- Closes a small servo's gear end and holds its shafts' upper ends. Millimetres; Z from the servo's base, X and Y from its centre.
- Sits on a 40.5 × 20.5 body at Z 29.2, whose opening is 38.86 × 18.86 and 2.2 deep. A bevel, 30° from upright, widens its top 0.9 to 39.9 × 19.9; a 0.5 cord O-ring lies there, round the cover's lip.
- Output shaft at X 10.3: Ø5.99, bearing Ø10 × 2.5 from Z 33.0, 300 N; a 0.6 cord O-ring seals above it. The arm turns above Z 37.
- Pins Ø2.1 at X −0.45 and −9.45 end at Z 34.5, in Ø3.5 bushes, Z 32.9–34.7.
- Stop pin Ø2 on a 5.9 radius round the shaft, top Z 32.9: free for ±90° from +X, held at ±95° against 430 N.
- Clear gears Ø17 at X 10.3 to Z 30.4; Ø14.4 at −0.45, Z 30.8–32.8; at −9.45, Ø9.4 to 30.3 and Ø5.04 to 32.85.
- Body threads: M2 at ±17.8, ±7.8; M1.6 at 3.2, ±8.25.
- Mud and splashes. Yearly need: 5,000.

Three shafts are held in this cover, so their seats must agree with each other. I mill it from 6061-T6 and bore and ream all three from the inside in one setting, then anodise with the seats masked.

The bearing presses into 9.99 mm. Above it the shaft's ring needs a 7 mm gland up to Z 36.4, which would break through the 36 mm top face. A low conical boss, 0.9 mm high, closes it with 0.5 mm of roof.

The lip is 2.2 mm long and begins to enter the body before the pins reach their bushes, which is 1.6 mm from closed. That roughly lines the cover up in a blind assembly.

The stop pin runs in a 2.5 mm slot that narrows to 2.1 mm at both ends. These half-round cradles spread 430 N over 1.8 × 2.15 mm, or 111 MPa; a flat shoulder would take it on a line. Six screw heads sit in recesses open to the sides, each hole with a pocket for a small sealing ring.

The model, in CadQuery:

```python
"""Top cover."""

import math
import cadquery as cq

LENGTH, WIDTH, HEIGHT, CORNER_R = 40.5, 20.5, 36.0, 1.8
TOP_SEAM = 29.2
BOSS_D, BOSS_H = 14.0, 0.9
TOP_CHAMFER = 0.6
LEAD_IN = 0.2
SCREW_X, SCREW_Y, SIDE_SCREW_X, SIDE_SCREW_Y = 17.8, 7.8, 3.2, 8.25
RECESS = 4.6
RECESS_R = 2.2
SIDE_RECESS_W = 3.6
TOP_SEAT_Z = 34.2
CORNER_SCREWS = [(sx * SCREW_X, sy * SCREW_Y) for sx, sy in ((1, 1), (-1, 1), (-1, -1), (1, -1))]
SIDE_SCREWS = [(SIDE_SCREW_X, SIDE_SCREW_Y), (SIDE_SCREW_X, -SIDE_SCREW_Y)]
M2_CLEAR, M16_CLEAR = 2.2, 1.7
REAM_STOCK, REAM_ROOM = 0.2, 0.5  # a reamed seat's pilot hole is so much narrower and deeper
LIP_INSET = 0.85
TOP_LIP_H = 2.2
LIP_R = 1.6
TOP_LEDGE = TOP_SEAM - TOP_LIP_H
HEAD_GLAND_H = 0.32
CORNER_GLAND_D = 3.0
SIDE_GLAND_D = 2.6
# Gears: module, teeth
PINION_2, WHEEL_3 = (0.4, 10), (0.4, 35)
PINION_3, OUTPUT_WHEEL = (0.5, 10), (0.5, 33)


def centres(pinion, wheel):
    return pinion[0] * (pinion[1] + wheel[1]) / 2


OUTPUT_X = 10.3
CENTRE_X = OUTPUT_X - centres(PINION_3, OUTPUT_WHEEL)
OUTER_X = CENTRE_X - centres(PINION_2, WHEEL_3)
ROOM_R, ROOM_PAD_R, ROOM_FILLET = 8.65, 1.45, 2.1
WHEEL_3_ROOM_R = 7.4
BEARING_WAY_D = 10.2
STOP_LAND_Z, CEILING_Z = 30.6, 33.2
BUSH_D = 3.5
COVER_BUSH_Z = 32.9
COVER_BUSH_L = 1.8
BEARING_D = 10.0
BEARING_W = 2.5
OUTER_RING_BORE = 8.8
RING_RELIEF = 0.15
SEAT_D = BEARING_D - 0.01
TOP_BEARING_Z = 33.0
SHAFT_GLAND_D = 7.0
SHAFT_GLAND_TOP = 36.4
SHAFT_HOLE_D = 6.2
TRAVEL, STOP_ANGLE = 90, 95
STOP_PIN_D = 2.0
STOP_PIN_R = 5.9
STOP_SLOT_W = 2.5
STOP_CRADLE_W = 2.1


def level(z):
    return cq.Workplane("XY", origin=(0, 0, z))


def cylinder(x, z, d, top):
    return level(z).center(x, 0).circle(d / 2).extrude(top - z)


def cone(x, z, bottom_r, top_r, height):
    return cq.Workplane(obj=cq.Solid.makeCone(bottom_r, top_r, height, cq.Vector(x, 0, z), cq.Vector(0, 0, 1)))


def recesses(height):
    """The recesses for the screw heads, open to the sides."""
    corners = (
        level(TOP_SEAT_Z)
        .rarray(LENGTH, WIDTH, 2, 2)
        .rect(2 * RECESS, 2 * RECESS)
        .extrude(height)
        .edges("|Z")
        .fillet(RECESS_R)
    )
    sides = (
        level(TOP_SEAT_Z)
        .pushPoints([(SIDE_SCREW_X, WIDTH / 2), (SIDE_SCREW_X, -WIDTH / 2)])
        .slot2D(WIDTH - 2 * SIDE_SCREW_Y + SIDE_RECESS_W, SIDE_RECESS_W, 90)
        .extrude(height)
    )
    return corners.union(sides)


def gear_room():
    """A slot that leaves a rounded pad around each side screw."""
    drop = SIDE_SCREW_Y - (ROOM_R - ROOM_FILLET)
    reach = math.sqrt((ROOM_PAD_R + ROOM_FILLET) ** 2 - drop**2)
    share = ROOM_PAD_R / (ROOM_PAD_R + ROOM_FILLET)
    left, right = SIDE_SCREW_X - reach, SIDE_SCREW_X + reach
    pad_left, pad_right = SIDE_SCREW_X - share * reach, SIDE_SCREW_X + share * reach
    pad_y = SIDE_SCREW_Y - share * drop
    return (
        level(TOP_LEDGE)
        .moveTo(-OUTPUT_X, ROOM_R)
        .lineTo(left, ROOM_R)
        .tangentArcPoint((pad_left, pad_y), relative=False)
        .tangentArcPoint((pad_right, pad_y), relative=False)
        .tangentArcPoint((right, ROOM_R), relative=False)
        .lineTo(OUTPUT_X, ROOM_R)
        .threePointArc((OUTPUT_X + ROOM_R, 0), (OUTPUT_X, -ROOM_R))
        .lineTo(right, -ROOM_R)
        .tangentArcPoint((pad_right, -pad_y), relative=False)
        .tangentArcPoint((pad_left, -pad_y), relative=False)
        .tangentArcPoint((left, -ROOM_R), relative=False)
        .lineTo(-OUTPUT_X, -ROOM_R)
        .threePointArc((-OUTPUT_X - ROOM_R, 0), (-OUTPUT_X, ROOM_R))
        .close()
        .extrude(STOP_LAND_Z - TOP_LEDGE)
    )


def upper_room():
    """The top cover's room for gear 3, pinion 2 and the bearing's way in."""
    return (
        level(TOP_LEDGE)
        .center((CENTRE_X - OUTPUT_X) / 2, 0)
        .slot2D(OUTPUT_X + CENTRE_X + 2 * WHEEL_3_ROOM_R, 2 * WHEEL_3_ROOM_R)
        .extrude(CEILING_Z - TOP_LEDGE)
        .union(cylinder(OUTPUT_X, TOP_LEDGE, BEARING_WAY_D, CEILING_Z))
    )


def pin_track(width, reach):
    """A slot in which the stop pin can swing by reach to each side."""
    half = math.radians(reach) - (width - STOP_PIN_D) / 2 / STOP_PIN_R
    outer, inner = STOP_PIN_R + width / 2, STOP_PIN_R - width / 2

    def at(r, angle):
        return (OUTPUT_X + r * math.cos(angle), r * math.sin(angle))

    return (
        level(TOP_LEDGE)
        .moveTo(*at(outer, -half))
        .threePointArc(at(outer, 0), at(outer, half))
        .tangentArcPoint(at(inner, half), relative=False)
        .threePointArc(at(inner, 0), at(inner, -half))
        .tangentArcPoint(at(outer, -half), relative=False)
        .close()
        .extrude(CEILING_Z - TOP_LEDGE)
    )


crown = (
    level(TOP_SEAT_Z)
    .rect(LENGTH, WIDTH)
    .extrude(HEIGHT - TOP_SEAT_Z)
    .cut(recesses(HEIGHT - TOP_SEAT_Z))
    .faces(">Z")
    .edges()
    .chamfer(TOP_CHAMFER)
)
case = level(TOP_SEAM).rect(LENGTH, WIDTH).extrude(TOP_SEAT_Z - TOP_SEAM).edges("|Z").fillet(CORNER_R)
boss = cone(OUTPUT_X, HEIGHT, BOSS_D / 2, BOSS_D / 2 - BOSS_H, BOSS_H)

# Lip, gear rooms and stop slot
lip = (
    level(TOP_LEDGE)
    .rect(LENGTH - 2 * LIP_INSET, WIDTH - 2 * LIP_INSET)
    .extrude(TOP_LIP_H)
    .edges("|Z")
    .fillet(LIP_R)
    .faces("<Z")
    .edges()
    .chamfer(LEAD_IN / 2)
)
cover = crown.union(case).union(boss).union(lip)
cover = cover.cut(gear_room()).cut(upper_room())
# Wide where the pin runs; its narrow ends are the stops.
cover = cover.cut(pin_track(STOP_SLOT_W, TRAVEL).union(pin_track(STOP_CRADLE_W, STOP_ANGLE)))

# Bearing seat, relief over the inner ring, seal gland and shaft hole
seat_top = TOP_BEARING_Z + BEARING_W
for d, top in (
    (SEAT_D, seat_top),
    (OUTER_RING_BORE, seat_top + RING_RELIEF),
    (SHAFT_GLAND_D, SHAFT_GLAND_TOP),
    (SHAFT_HOLE_D, HEIGHT + BOSS_H),
):
    cover = cover.cut(cylinder(OUTPUT_X, CEILING_Z, d, top))
cover = cover.cut(cone(OUTPUT_X, CEILING_Z, SEAT_D / 2 + LEAD_IN / 2, SEAT_D / 2, LEAD_IN / 2))

# Bush seats
bush_top = COVER_BUSH_Z + COVER_BUSH_L
for x in (CENTRE_X, OUTER_X):
    cover = (
        cover.cut(cylinder(x, CEILING_Z, BUSH_D, bush_top))
        .cut(cylinder(x, CEILING_Z, BUSH_D - REAM_STOCK, bush_top + REAM_ROOM))
        .cut(cone(x, CEILING_Z, BUSH_D / 2 + LEAD_IN, BUSH_D / 2, LEAD_IN))
    )

# Screw holes and head glands
for screws, clear_d, gland_d in (
    (CORNER_SCREWS, M2_CLEAR, CORNER_GLAND_D),
    (SIDE_SCREWS, M16_CLEAR, SIDE_GLAND_D),
):
    cover = cover.cut(level(TOP_LEDGE).pushPoints(screws).circle(clear_d / 2).extrude(TOP_SEAT_Z - TOP_LEDGE))
    cover = cover.cut(level(TOP_SEAT_Z).pushPoints(screws).circle(gland_d / 2).extrude(-HEAD_GLAND_H))

result = cover
```
